- Upright cross wall on the right of a small transport robot's welded steel chassis. It supports the top frame, cools two servo drives and limits one suspension arm.
- Datum: floor point midway between the drive wheels; x forward, y left, z up. The wall's rear face is at x = 150.
- Welded to the floor plate (top at z = 38) and to a rib that meets its front face at y = -122 to -127.
- Top frame: underside at z = 263, one M5 screw at x = 174, y = -154.
- Drives on the rear face: centres at y = -155, z = 96 and 200, with M4 screws 45 mm above and below each.
- Arm's nose: 20 x 20 mm, centred at y = -196, z = 80. It swings 2.5° each way about x = -130, z = 80, must be stopped there, and can press with about 1 kN.
- Cable grommet: opening 62 wide x 70 high, R8, at y = -219, z = 181.
- Covers: nothing above z = 229 outboard of y = -190, or beyond y = -271.
- 300 a year.

The wall is welded into a steel chassis, so it is S235: 5 mm sheet, laser-cut and bent once. That thickness takes the M4 and M5 threads directly, without nuts behind the drives.

The bend gives a 36 mm flange under the top frame. The upper drive's top M4 hole ends only 6 mm from the bend, which could pull it oval, so that hole is left out of the laser cutting, then drilled and tapped after bending. Only a neck from y = -122 to -186 rises to it. Outboard of that the wall stops at z = 226, under the cover, and ends at y = -260.

Two windows are cut. The upper one takes the grommet. The lower one is the arm's stop: at the front face the nose is 285 mm from its pivot, so it needs 20 + 2 x 285 x tan 2.5° = 44.9 mm of height. Its width of 26 mm leaves 3 mm on each side, so the nose touches only at the ends of its swing. The wall is coated with the finished chassis.

CAD program (build123d, mm):

```python
"""Right wing. Here x = 0 is the wall's rear face, 150 ahead of the brief's datum; y and z are the brief's."""

from math import cos, radians, tan
from build123d import *

TIER_Z = 275
FLOOR_Z, FLOOR_T, WALL, WALL_R = 30, 8, 5, 5
FLOOR_TOP = FLOOR_Z + FLOOR_T
FRAME_T = 12
FRAME_Z = TIER_Z - FRAME_T
BULKHEAD_X = -154
WING_X, WING_Y, WING_NECK, WING_TIP, WING_Z = 150, 122, 186, 260, 226
FLANGE = 36
FRAME_BOLTS = [(BULKHEAD_X - 24, 60), (BULKHEAD_X - 24, -60), (WING_X + 24, 154), (WING_X + 24, -154)]
WINDOW_AT, WINDOW_W, WINDOW_H, WINDOW_R = (219, 181), 62, 70, 8
PIVOT_X = -130
PIVOT_Z = 80
CASTER_Y = 196
ARM_T = 20
ROCKER_SWING = 2.5
NOSE_H = 20
NOSE_PLAY = 3
NOSE_REACH = WING_X + WALL - PIVOT_X
NOSE_WINDOW = NOSE_H / cos(radians(ROCKER_SWING)) + 2 * NOSE_REACH * tan(radians(ROCKER_SWING))
DRIVE_Y, DRIVE_Z, DRIVE_HOLES = 155, (96, 200), [(45, 0), (-45, 0)]
UP = (0, 0, 1)
FORE = (1, 0, 0)
AFT = (-1, 0, 0)
UNDER = (Align.CENTER, Align.CENTER, Align.MAX)


def spot(at, z=UP, x=None):
    """A place whose z points along z."""
    return Location(Plane(origin=at, x_dir=x or (UP if abs(z[2]) < 1e-6 else FORE), z_dir=z))


def on_top(points, z):
    return [spot((x, y, z)) for x, y in points]


def outline(*corners):
    """A flat shape through corners (x, y) or (x, y, radius)."""
    if sum(a[0] * b[1] - a[1] * b[0] for a, b in zip(corners, corners[1:] + corners[:1])) < 0:
        corners = corners[::-1]
    with BuildSketch() as shape:
        Polygon(*[c[:2] for c in corners], align=None)
        for x, y, r in (c for c in corners if len(c) == 3):
            fillet(shape.vertices().sort_by_distance((x, y, 0))[0], r)
    return shape.sketch


def angle_section(x, y, t, r):
    """Sheet bent square at the origin, with legs x and y over the outside."""
    tx, ty = t * x / abs(x), t * y / abs(y)
    return outline((0, 0, r + t), (x, 0), (x, ty), (tx, ty, r), (tx, y), (0, y))


def drill(places, d, depth, point=False):
    """Holes that go in against each place's z."""
    with Locations(*places):
        Cylinder(d / 2, depth, align=UNDER, mode=Mode.SUBTRACT)
    if point:
        with Locations(*(p * Pos(0, 0, -depth) for p in places)):
            Cone(0, d / 2, d / 2 / tan(radians(59)), align=UNDER, mode=Mode.SUBTRACT)


def drive_places(side):
    """The two servo drives on the back of a wing."""
    return [spot((0, side * DRIVE_Y, z), AFT) for z in DRIVE_Z]


def wing_taps(side):
    return on_top([(FRAME_BOLTS[2][0] - WING_X, side * FRAME_BOLTS[2][1])], FRAME_Z), [p * Pos(x, y) for p in drive_places(side) for x, y in DRIVE_HOLES]


def make_left_wing():
    shape = outline((WING_Y, FLOOR_TOP), (WING_TIP, FLOOR_TOP), (WING_TIP, WING_Z, 8), (WING_NECK, WING_Z, 3), (WING_NECK, TIER_Z), (WING_Y, TIER_Z))
    with BuildPart() as part:
        extrude(Pos(0, 0, FRAME_Z) * (Plane.XZ * angle_section(FLANGE, FLOOR_TOP - FRAME_Z, WALL, WALL_R)), WING_TIP, both=True)
        extrude(Plane.YZ * shape, FLANGE, both=True, mode=Mode.INTERSECT)
        with BuildSketch(Plane.YZ):
            with Locations(WINDOW_AT):
                RectangleRounded(WINDOW_W, WINDOW_H, WINDOW_R)  # for the cables
            with Locations((CASTER_Y, PIVOT_Z)):
                RectangleRounded(ARM_T + 2 * NOSE_PLAY, NOSE_WINDOW, 2)  # its ends stop the rocker's nose
        extrude(amount=WALL, mode=Mode.SUBTRACT)
        drill(wing_taps(1)[0], 5, WALL)
        drill(wing_taps(1)[1], 4, WALL)
    return part.part


with BuildPart() as part:
    mirror(make_left_wing(), Plane.XZ)

result = part.part
```
